The top cover closes a servo's gearbox, carries its upper bearing and mounts it. Datum: joint face, body centre; z up, +x toward the output.

- Mount: cut-out 41 × 20.7; M4 fixings on 48.5 × 9.8, at z = 0.
- Case: 40.0 × 19.8 outside, its face at z = 0. A step in it, 0.72 wide and 0.45 deep round the deck's rim, holds an O-ring of 0.6 cord; press it with a flat face.
- Deck rim: 38.0 × 17.8, 1.2 high. Hold its corners down at z = 0.4; pips there reach 0.54.
- Screws: 2 mm, from below at (±17.5, ±7.4), ending at z = 5.3.
- Output, x = 10: bearing 10 × 2.5 from z = 8.5, loaded with up to 207 N; above it a 6 mm shaft with an O-ring of 0.8 cord. The horn turns above z = 13.5.
- Pin bushes, x = −0.75 and −9.75: 3.6 across, 1.8 long, 0.3 flange, faces at z = 8.5.
- Gears: 17.0 across at x = 10, up to z = 5.5; 14.4 at x = −0.75, z = 5.9 to 8.1.
- Stop the output's lug (2 wide, radius 7.3, z = 5.5 to 8.1) 95° either side of +x, at 1.99 N·m.

Splashed outdoors; 100,000 yearly.

So many seats in one piece call for moulding. Glass-filled nylon, PA6-GF30, is stiff enough for the bearing, and everything inside pulls straight down, the walls with 0.5° of draft. The side walls are about 1.1 thick, the roof 1.3.

The bearing's seat is 10.1 wide with 12 crush ribs, because a plain moulded bore would scatter too much for a press fit. Above it, a 7.2 gland squeezes the shaft's O-ring by 24 %.

Corner posts end at z = 0.5, so they crush the deck's pips slightly and hold it down. Their 1.7 pilots let the screws form 4.8 of thread.

Two blocks catch the lug with about 75 MPa at stall; 1.5 cores keep them from sinking. The ears are 2.6 thick, 54 over their ends, with 4.5 holes that open outward through 2.7 slots.

The model, in CadQuery:

```python
"""Top cover. Here z starts at the servo's underside, so the joint face, the brief's z = 0, lies at z = 28.2."""

from math import atan2, cos, degrees, radians, sin, sqrt, tan
import cadquery as cq

CASE_L, CASE_W, CASE_R = 40.5, 20.2, 0.8  # standard servo bay, 41 x 20.7
UPPER_JOINT_Z = 28.2
WALL = 1.3
DRAFT, INSIDE_R = 0.5, 0.4
LEAD_IN = 0.3
SCREW_X, SCREW_Y = 17.5, 7.4
OUTPUT_X = 10.0
ROOM_OFFSET = 1.6  # the sides of the gear room pass this far outside the screws' axes
ROOM_L, ROOM_W = 2 * (SCREW_X + ROOM_OFFSET), 2 * (SCREW_Y + ROOM_OFFSET)
SPIGOT_PLAY = 0.1
SPIGOT_OFFSET = ROOM_OFFSET - SPIGOT_PLAY
CORNER_OFFSET = 0.8  # the room's corners are centred this far outside the screws, which leaves a wall there
SIDE_RIB_R, SIDE_RIB_PITCH, SIDE_RIB_BITE = 0.4, 6.0, 0.02  # crush ribs that take up this play round the deck
MESH_3 = (0.4, 10, 35)
MESH_4 = (0.5, 10, 33)
SHIFT = 0.42  # pinions outward, wheels inward
FACE_GAP = 0.4


def centres(mesh):
    return mesh[0] * (mesh[1] + mesh[2]) / 2


def wheel_d(mesh):
    return round(mesh[0] * (mesh[2] + 2 - 2 * SHIFT) - 0.05, 1)


CENTRE_PIN_X = OUTPUT_X - centres(MESH_4)
SHORT_PIN_X = CENTRE_PIN_X - centres(MESH_3)
BUSH_D = 3.6
BUSH_L = 1.8
BUSH_FLANGE_H = 0.3
BUSH_SEAT_D = BUSH_D - 0.03  # a knurl on the bush keys it into the nylon
RIB_SEAT_PLAY, RIB_BITE = 0.1, 0.08  # on the diameter: a ribbed seat's play, and what is crushed of its ribs
UPPER_BUSH_Z = 36.7
OUTPUT_Z, OUTPUT_B = 29.7, 4.0
UPPER_BEARING_Z, UPPER_BEARING_D, UPPER_BEARING_W = 36.7, 10.0, 2.5  # MR106, static rating 218 N; it takes up to 207 N at stall with 80 N on the spline
LUG_T = 2.0
STOP_ANGLE = 95
SHOULDER_Z, PLATFORM_Z, STEP_Z, BOSS_Z = 37.4, 39.8, 40.3, 41.2
SHOULDER_BEVEL = 0.6
PLATFORM_W, PLATFORM_END_X, PLATFORM_R, PLATFORM_BEVEL = 18.2, -19.1, 2.6, 1.0
STEP_D, BOSS_D, SHAFT_HOLE_D = 13.8, 11.0, 6.2
EAR_SPAN, EAR_T, EAR_TIP_W, EAR_R = 54.0, 2.6, 19.0, 1.5
MOUNT_L, MOUNT_W, MOUNT_D, MOUNT_SLOT = 48.5, 9.8, 4.5, 2.7  # standard servo mounting, M4 or grommets
RIB_T, RIB_H, RIB_END_X = 1.3, 1.2, 26.7
BLEND_R = 0.2
LABEL_X, LABEL_SIDE, LABEL_R, LABEL_T, LABEL_GAP = -4.9, 14.0, 1.6, 0.15, 0.2
POST_R, PILOT_D, PILOT_H = 1.8, 1.7, 6.8  # corner posts for the case screws
BUSH_BOSS_D, BEARING_BOSS_D, WEB_T = 5.6, 12.4, 1.0
STOP_Z, STOP_R, STOP_L, STOP_CORE_D = OUTPUT_Z + OUTPUT_B + FACE_GAP, 4.9, 4.0, 1.5  # blocks that take the stall torque from the lug
SHAFT_GLAND_D = 7.2
SHAFT_GLAND_H = 1.0
MIDDLE_L = 40.0
DECK_RIM_Z = 29.4
DECK_CORNER_Z = 28.6
DECK_END_PLAY = 0.1
CORNERS = [(sx, sy) for sx in (1, -1) for sy in (1, -1)]


def level(z):
    return cq.Workplane("XY", origin=(0, 0, z))


def rounded_rectangle(length, width, radius):
    return cq.Sketch().rect(length, width).vertices().fillet(radius).reset()


def half_section(*points):
    """The face that a turned piece is revolved from, through (diameter, z)."""
    return cq.Workplane("XZ").polyline([(d / 2, z) for d, z in points]).close()


def side_ribs(offset, radius):
    """Crush ribs along the four sides of the case, their centres offset outside the screws' axes."""
    return (
        cq.Sketch()
        .rarray(SIDE_RIB_PITCH, 2 * (SCREW_Y + offset), 5, 2)
        .circle(radius)
        .reset()
        .rarray(2 * (SCREW_X + offset), SIDE_RIB_PITCH, 2, 2)
        .circle(radius)
        .reset()
    )


def corner_posts(radius):
    """A post round each case screw, run out into both walls."""
    reach = ROOM_OFFSET + WALL / 2
    return (
        cq.Sketch()
        .rarray(2 * SCREW_X + reach - radius, 2 * SCREW_Y + reach - radius, 2, 2)
        .rect(radius + reach, radius + reach)
        .reset()
        .vertices(cq.selectors.BoxSelector((-SCREW_X, -SCREW_Y, -1), (SCREW_X, SCREW_Y, 1)))
        .fillet(radius)
        .reset()
        .vertices("(>X or <X) and (>Y or <Y)")
        .fillet(ROOM_OFFSET)
        .reset()
    )


def platform_section(inset):
    """The raised platform: round about the output, square at the motor end."""
    end_x, half_w = PLATFORM_END_X + inset, PLATFORM_W / 2 - inset
    outline = (
        cq.Workplane("XY")
        .moveTo(OUTPUT_X, -half_w)
        .threePointArc((OUTPUT_X + half_w, 0), (OUTPUT_X, half_w))
        .lineTo(end_x, half_w)
        .lineTo(end_x, -half_w)
        .close()
    )
    return cq.Sketch().face(outline.val()).vertices("<X").fillet(PLATFORM_R - inset).reset()


ceiling_z, roof_z, post_z = SHOULDER_Z - WALL, PLATFORM_Z - WALL, DECK_CORNER_Z + DECK_END_PLAY
bush_seat_z = UPPER_BUSH_Z + BUSH_FLANGE_H
bearing_top_z, ear_z = UPPER_BEARING_Z + UPPER_BEARING_W, UPPER_JOINT_Z + EAR_T
ear_root_x = CASE_L / 2 - 1.5 * CASE_R
wall_x = CASE_L / 2 - (EAR_T + INSIDE_R) * tan(radians(DRAFT)) - 0.01
rib_slope = degrees(atan2(RIB_H, RIB_END_X - MIDDLE_L / 2))
stops = [
    cq.Location((OUTPUT_X, 0, 0))
    * cq.Location((0, 0, 0), (0, 0, 1), side * STOP_ANGLE)
    * cq.Location((STOP_R + (STOP_L + 0.5) / 2, side * (LUG_T + STOP_L) / 2, 0))
    for side in (1, -1)
]

# Body, with its shoulder bevelled at both ends
bevels = (
    cq.Workplane("XZ")
    .pushPoints([(CASE_L / 2, SHOULDER_Z), (-CASE_L / 2, SHOULDER_Z)])
    .polygon(4, 2 * (SHOULDER_BEVEL + 0.1))
    .extrude(CASE_W, both=True)
)
cover = (
    level(UPPER_JOINT_Z)
    .placeSketch(rounded_rectangle(CASE_L, CASE_W, CASE_R))
    .extrude(SHOULDER_Z - UPPER_JOINT_Z, taper=DRAFT)
    .cut(bevels)
    .edges(">Z")
    .fillet(BLEND_R)
)

# Ears with open mounting holes, a blend at the root and a round-backed rib each
root_y = CASE_W / 2 - 0.02
tip_y = root_y - (CASE_W - EAR_TIP_W) / 2
ear_outline = (
    cq.Sketch()
    .polygon([(ear_root_x, -root_y), (EAR_SPAN / 2, -tip_y), (EAR_SPAN / 2, tip_y), (ear_root_x, root_y), (ear_root_x, -root_y)])
    .vertices(">X")
    .fillet(EAR_R)
    .reset()
)
ear = level(UPPER_JOINT_Z).placeSketch(ear_outline).extrude(EAR_T, taper=DRAFT)
cover = cover.union(ear).union(ear.mirror("YZ"))

arc_mid = INSIDE_R * (1 - sqrt(0.5))
blend = (
    cq.Workplane("XZ", origin=(0, 0, ear_z))
    .moveTo(-wall_x - INSIDE_R, 0)
    .lineTo(wall_x + INSIDE_R, 0)
    .threePointArc((wall_x + arc_mid, arc_mid), (wall_x, INSIDE_R))
    .lineTo(-wall_x, INSIDE_R)
    .threePointArc((-wall_x - arc_mid, arc_mid), (-wall_x - INSIDE_R, 0))
    .close()
    .extrude(CASE_W / 2 - CASE_R, both=True)
)
cover = cover.union(blend)

mount_holes = level(UPPER_JOINT_Z).rarray(MOUNT_L, MOUNT_W, 2, 2).circle(MOUNT_D / 2).extrude(EAR_T)
mount_slots = level(UPPER_JOINT_Z).rarray(EAR_SPAN, MOUNT_W, 2, 2).rect(EAR_SPAN - MOUNT_L, MOUNT_SLOT).extrude(EAR_T)
cover = cover.cut(mount_holes).cut(mount_slots)

rib_plane = cq.Plane(
    origin=(RIB_END_X, 0, ear_z), xDir=(0, 1, 0), normal=(-cos(radians(rib_slope)), 0, sin(radians(rib_slope)))
)
rib = (
    cq.Workplane(rib_plane)
    .center(0, RIB_H)
    .placeSketch(rounded_rectangle(RIB_T, 2 * RIB_H, 0.45 * RIB_T))
    .extrude(RIB_END_X - ROOM_L / 2)
)
cover = cover.union(rib).union(rib.mirror("YZ"))

# Platform, round step, output boss and label recess
platform = level(SHOULDER_Z).placeSketch(platform_section(0)).extrude(PLATFORM_Z - SHOULDER_Z, taper=DRAFT)
cover = cover.union(platform).edges(">Z").chamfer(PLATFORM_BEVEL)
for d, z0, z1 in ((STEP_D, PLATFORM_Z, STEP_Z), (BOSS_D, STEP_Z, BOSS_Z)):
    cover = cover.union(level(z0).moveTo(OUTPUT_X, 0).circle(d / 2).extrude(z1 - z0))
    cover = cover.edges(">Z").fillet(LEAD_IN)
    cover = (
        cover.edges("%CIRCLE")
        .filter(lambda e: abs(e.radius() - d / 2) + abs(e.Center().z - z0) < 0.01)
        .fillet(0.9 * BLEND_R)
    )
label = (
    level(PLATFORM_Z)
    .center(LABEL_X, 0)
    .placeSketch(rounded_rectangle(LABEL_SIDE + 2 * LABEL_GAP, LABEL_SIDE + 2 * LABEL_GAP, LABEL_R + LABEL_GAP))
    .extrude(-LABEL_T - 0.05)
)
cover = cover.cut(label)

# Gear room; its wall goes over the deck's rim, and crush ribs centre it there
room = (
    level(UPPER_JOINT_Z)
    .placeSketch(rounded_rectangle(ROOM_L, ROOM_W, ROOM_OFFSET - CORNER_OFFSET))
    .extrude(ceiling_z - UPPER_JOINT_Z, taper=DRAFT)
    .edges(">Z")
    .fillet(INSIDE_R)
)
upper_room = (
    level(ceiling_z)
    .placeSketch(platform_section(WALL).face(corner_posts(POST_R + 0.2), mode="s"))
    .extrude(roof_z - ceiling_z, taper=DRAFT)
)
deck_ribs = (
    level(ceiling_z)
    .placeSketch(side_ribs(SPIGOT_OFFSET - 1.5 * SIDE_RIB_BITE + SIDE_RIB_R, SIDE_RIB_R + (ceiling_z - DECK_RIM_Z) * tan(radians(DRAFT))))
    .extrude(UPPER_JOINT_Z - ceiling_z, taper=DRAFT)
)
cover = cover.cut(room).cut(upper_room).union(deck_ribs)

# Corner posts: they hold the deck down and take the screws
posts = level(ceiling_z).placeSketch(corner_posts(POST_R + 0.05)).extrude(post_z - ceiling_z, taper=DRAFT)
cover = cover.union(posts)
pilot = half_section(
    (0, post_z), (PILOT_D + 0.4, post_z), (PILOT_D, post_z + LEAD_IN), (PILOT_D, post_z + PILOT_H), (0, post_z + PILOT_H)
).revolve()
for sx, sy in CORNERS:
    cover = cover.cut(pilot.translate((sx * SCREW_X, sy * SCREW_Y, 0)))

# Bosses for the bushes and the bearing, their webs, and the two cored stop blocks
pins = [(CENTRE_PIN_X, 0), (SHORT_PIN_X, 0)]
boss_h = roof_z - bush_seat_z
bosses = (
    level(bush_seat_z)
    .pushPoints(pins)
    .circle(BUSH_BOSS_D / 2)
    .extrude(boss_h)
    .pushPoints(pins)
    .rect(WEB_T, PLATFORM_W - WALL)
    .extrude(boss_h)
    .moveTo((SHORT_PIN_X + OUTPUT_X) / 2, 0)
    .rect(OUTPUT_X - SHORT_PIN_X, WEB_T)
    .extrude(boss_h)
    .moveTo(OUTPUT_X, 0)
    .circle(BEARING_BOSS_D / 2)
    .extrude(boss_h)
)
stop_section = (
    cq.Sketch()
    .push(stops)
    .rect(STOP_L + 0.5, STOP_L)
    .reset()
    .rect(ROOM_L, ROOM_W + 0.2, mode="i")
    .push([(CENTRE_PIN_X, 0)])
    .circle(wheel_d(MESH_3) / 2 + FACE_GAP, mode="s")
    .reset()
)
stop_blocks = level(roof_z).placeSketch(stop_section).extrude(STOP_Z - roof_z, taper=DRAFT)
stop_cores = (
    level(STOP_Z)
    .placeSketch(cq.Sketch().push(stops).circle(STOP_CORE_D / 2).reset())
    .extrude(roof_z - STOP_Z, taper=DRAFT)
)
cover = cover.union(bosses).union(stop_blocks).cut(stop_cores)

bush_top_z = bush_seat_z + BUSH_L - BUSH_FLANGE_H + 0.1
bush_seat = half_section(
    (0, bush_seat_z), (BUSH_SEAT_D + 0.3, bush_seat_z), (BUSH_SEAT_D, bush_seat_z + LEAD_IN), (BUSH_SEAT_D, bush_top_z), (0, bush_top_z)
).revolve()
for x, y in pins:
    cover = cover.cut(bush_seat.translate((x, y, 0)))

# Bearing seat, gland of the shaft ring and shaft hole
seat_d, gland_z = UPPER_BEARING_D + RIB_SEAT_PLAY, bearing_top_z + SHAFT_GLAND_H
bore = half_section(
    (0, bush_seat_z), (seat_d + LEAD_IN, bush_seat_z), (seat_d, bush_seat_z + LEAD_IN), (seat_d, bearing_top_z), (SHAFT_GLAND_D + LEAD_IN, bearing_top_z),
    (SHAFT_GLAND_D, bearing_top_z + 0.15), (SHAFT_GLAND_D, gland_z), (SHAFT_HOLE_D, gland_z), (SHAFT_HOLE_D, BOSS_Z), (0, BOSS_Z)
).revolve()
cover = cover.cut(bore.translate((OUTPUT_X, 0, 0)))

# Ribs on the wall of a wide seat; they take up the moulding's scatter.
crush_ribs = (
    cq.Workplane("XY", origin=(OUTPUT_X, 0, bearing_top_z))
    .polarArray((UPPER_BEARING_D - RIB_BITE) / 2 + 0.5, 180 / 12, 360, 12)
    .circle(0.5)
    .extrude(-(bearing_top_z - bush_seat_z - LEAD_IN))
)
cover = cover.union(crush_ribs)

result = cover
```
